Rain falls into the open motor pod at the end of a drone's arm, and the arm slopes down from there to an electrical plug. Design the piece that keeps the water out of the arm while its wires pass.

It sits in the mouth of an aluminium sleeve with a 32 mm bore. Three leads go through, measured from the bore's axis: a signal lead of 2.6 mm on the axis, and two power leads of 4.3 mm, 7 mm to either side in one line. There is at least 10 mm of straight bore to use. The leads are threaded through on the bench, before the motor is fitted.

The wires get warm and shake with the rotor. Nothing pulls on them in service. We build 360 of these joints a year.

A soft disc is enough, since nothing loads it but water and shaking wires. Silicone stays soft when the leads warm up and doesn't rot in the damp. It is cut by laser from 3 mm sheet, so it needs no mould.

The disc is 32.6 mm across. In the 32 mm bore it is squeezed by 0.6 mm, which holds it in place while it is sealed. The holes have exactly the leads' diameters, 4.3 and 2.6 mm, so each lead fills its own. Between neighbouring holes 3.5 mm of rubber remains, and 7 mm outside the power leads, so it doesn't tear when the leads are pulled through.

Laser-cut edges alone won't stop water for good. A fillet of neutral-cure silicone round the rim and each lead finishes the seal; that grade gives off no acid that would attack the copper.

The part in CadQuery (millimetres):

```python
"""Arm grommet. It shuts the liner's mouth against the rain that falls into the pod, and carries the arm's three leads."""

import cadquery as cq

power_pitch = 14
liner_bore = 32
power_lead_d, signal_lead_d = 4.3, 2.6
arm_grommet_thick = 3
arm_grommet_squeeze = 0.6

disc = (
    cq.Workplane("XY")
    .circle((liner_bore + arm_grommet_squeeze) / 2)
    .circle(signal_lead_d / 2)
    .pushPoints([(0, -power_pitch / 2), (0, power_pitch / 2)])
    .circle(power_lead_d / 2)
    .extrude(arm_grommet_thick)
)

result = disc
```
